A robot's hollow leg shell, 3 mm thick, about 231 mm wide and 190 mm deep at its lower end, must be fixed to the base below it. The ring closes that end from inside and gives the base something to hold. Underneath lies a 12 mm thick collar with six clearance holes for M5 x 20 screws from below: 85 mm to each side at 45 mm ahead and behind, and on the middle line 75 mm ahead and behind. The ring is lowered over a 40 mm square mast, centred 8 mm behind the middle, with a 25 mm wide cable duct on its right and 88 mm wide lugs welded across its back, which reach 36 mm behind the middle; loose cables also pass through. The load is the shell's weight, about 1.5 kg, and knocks from shoes. 30 a year.

The outline has to follow a sculpted shell all round, and only 30 are needed a year. Sintered PA12 gives that outline without a tool, and it bonds to the shell.

I set the edge 0.15 mm inside the shell's wall, for the adhesive. The ring is 12 mm thick. An M5 x 20 screw leaves 8 mm above the collar, which just fills an 8 mm threaded insert. The insert's hole is 10 mm deep, so 2 mm of nylon closes it above.

The opening is 150 × 126 mm with 20 mm corners. It passes mast, lugs, duct and cables, and still leaves at least 7 mm of nylon between its edge and the insert holes.

The model, in build123d:

```python
"""Ankle ring. Heights are from the floor: its underside, which lies on the collar, is at 248. The front is towards -Y."""

import math
from bisect import bisect
from itertools import accumulate
from build123d import *

WALL = 3
TRUNK = [(225, 116, 98, 92, 3.2), (330, 115, 100, 92, 3.2), (405, 118, 102, 94, 3.1), (480, 127, 106, 97, 3.0), (552, 141, 111, 101, 2.9),
         (622, 157, 115, 104, 2.8), (690, 165, 116, 105, 2.8), (745, 163, 114, 105, 2.8), (800, 164, 113, 105, 2.9), (887, 172, 112, 105, 3.0),
         (948, 183, 113, 106, 3.1), (1008, 198, 117, 107, 3.1), (1058, 211, 120, 108, 3.1), (1106, 215, 120, 107, 3.1), (1150, 210, 115, 101, 3.1),
         (1178, 190, 100, 86, 3.0), (1194, 160, 78, 66, 2.8), (1204, 112, 48, 42, 2.5), (1209, 22, 10, 10, 2.2)]
DRAFT = 3
ANKLE_Z = 248


def grid(du, dv, centre=(0, 0)):
    return [(centre[0] + a * du / 2, centre[1] + b * dv / 2) for a in ((1, -1) if du else (0,)) for b in ((1, -1) if dv else (0,))]


INSERT_L = 8
GLUE_GAP = 0.15
ANKLE_HOLES, ANKLE_OPENING, ANKLE_T = [*grid(170, 90), *grid(0, 150)], (150, 126, 20), 12


def fair(rows, knots=None):
    """A natural cubic spline through rows, as a function of the knots (the first column, if none are given)."""
    knots = knots or [r[0] for r in rows]
    h = [b - a for a, b in zip(knots, knots[1:])]
    columns = []
    for v in zip(*rows):
        up, m = [0], [0]
        for k in range(1, len(h)):
            pivot = 2 * (h[k - 1] + h[k]) - h[k - 1] * up[-1]
            m.append((6 * ((v[k + 1] - v[k]) / h[k] - (v[k] - v[k - 1]) / h[k - 1]) - h[k - 1] * m[-1]) / pivot)
            up.append(h[k] / pivot)
        m.append(0)
        for k in range(len(h) - 1, 0, -1):
            m[k] -= up[k] * m[k + 1]
        columns.append((v, m))

    def at(s):
        k = min(max(bisect(knots, s) - 1, 0), len(h) - 1)
        b = (s - knots[k]) / h[k]
        a = 1 - b
        return [a * v[k] + b * v[k + 1] + ((a ** 3 - a) * m[k] + (b ** 3 - b) * m[k + 1]) * h[k] ** 2 / 6 for v, m in columns]
    return at


def spaced(rows, step, sizes=3):
    """Rows at even steps along the fair curve through the given ones."""
    knots = [0, *accumulate(math.dist(a[:sizes], b[:sizes]) for a, b in zip(rows, rows[1:]))]
    curve, count = fair(rows, knots), round(knots[-1] / step)
    return [curve(knots[-1] * k / count) for k in range(count + 1)]


def fade(distance, width):
    """1 up to a distance of 0, easing to 0 over the width."""
    t = min(max(distance / width, 0), 1)
    return 1 - t * t * (3 - 2 * t)


def mound(u, v, power=1.0):
    return math.exp(-(u * u + v * v) ** power)


def inset(rings, depth, closed):
    """The rings, moved into the body square to its surface. They rise, and run anticlockwise."""
    moved, count = [], len(rings[0])
    for j, ring in enumerate(rings):
        below, above = rings[max(j - 1, 0)], rings[min(j + 1, len(rings) - 1)]
        beside = [((i - 1) % count, (i + 1) % count) if closed else (max(i - 1, 0), min(i + 1, count - 1)) for i in range(count)]
        moved.append([p - (ring[b] - ring[a]).cross(above[i] - below[i]).normalized() * depth for i, (p, (a, b)) in enumerate(zip(ring, beside))])
    return moved


def lofted(rings, depth=0.0, closed=True, ends=None):
    """A solid through rings of points, or that far under them. ends: the heights at which its first and last ring lie level."""
    rings = inset(rings, depth, closed) if depth else list(rings)
    for k, z in zip((0, -1), ends or ()):
        rings[k] = [Vector(p.X, p.Y, z) for p in rings[k]]
    wires = []
    for ring in rings:
        curve = Edge.make_spline(ring, periodic=closed, parameters=list(range(len(ring) + closed)))
        wires.append(Wire([curve] if closed else [curve, Edge.make_line(ring[-1], ring[0])]))
    return Solid.make_loft(wires)


def legs_relief(x, z, y):
    """The groove between the legs and the two folds of the groin."""
    across, fold = math.hypot(x, 4) - 4, 636 + 0.2 * math.hypot(x, 8) + x * x / 520
    open_by = fade(430 - z, 150)
    y -= 14 * open_by * fade(z - 625, 35) * max(1 - across / (16 + 26 * fade(600 - z, 330)), 0) ** 1.6
    y -= 7 * mound(0, (z - fold) / (13 if z > fold else 24)) * fade(abs(x) - 105, 60) * (1 - 0.7 * mound(x / 18, 0))
    return y


def calves_relief(x, z, y):
    return y - 9 * mound(x / 18, 0) * fade(abs(z - 470) - 70, 110)


def trunk_quarter(row, side, relief, count):
    """Points from the middle of the front (side -1) or the back (1) to the side seam."""
    z, half, front, back, n = row
    deep, lean = front if side < 0 else back, math.tan(math.radians(DRAFT))
    face = 150 * half / (half ** 8 + 178 ** 8) ** (1 / 8) / (half - lean * deep)
    start = math.asin(face ** (n / 2))
    shares = [face * k / count for k in range(count)]
    pairs = [(u, (1 - u ** n) ** (1 / n)) for u in shares]
    top = math.cos(start) ** (2 / n)
    pairs += [((1 - v ** n) ** (1 / n), v) for v in (top * (1 - (k / 10) ** 1.3) for k in range(11))]
    spots = [((half - lean * deep * v) * u, deep * v, v) for u, v in pairs]
    return [(x, side * (y + (relief(x, z, y) - y) * fade(0.5 - v, 0.5) * fade(z - 1176, 18))) for x, y, v in spots]


def trunk_ring(z, count=16):
    row = fair(spaced(TRUNK, 10))(z)
    half = trunk_quarter(row, -1, legs_relief, count) + trunk_quarter(row, 1, calves_relief, count)[-2::-1]
    return [Vector(x, y, z) for x, y in [(-x, y) for x, y in half[:0:-1]] + half[:-1]]


ABOVE = (Align.CENTER, Align.CENTER, Align.MIN)
CUT = Mode.SUBTRACT


def level(z):
    return Plane.XY.offset(z)


def bosses(plane, spots, d, height, mode=Mode.ADD):
    with Locations(*[plane.location * Pos(*spot) for spot in spots]):
        Cylinder(d / 2, height, align=ABOVE, mode=mode)


def pedestal_room(low, high, depth):
    return lofted([trunk_ring(z) for z in range(low, high + 1, 6)], depth, ends=(low, high))


with BuildPart() as ring:
    add(pedestal_room(ANKLE_Z, ANKLE_Z + ANKLE_T, WALL + GLUE_GAP))
    with BuildSketch(level(ANKLE_Z)):
        RectangleRounded(*ANKLE_OPENING)
    extrude(amount=ANKLE_T, mode=CUT)
    bosses(level(ANKLE_Z), ANKLE_HOLES, 6, INSERT_L + 2, CUT)

result = ring.part
```
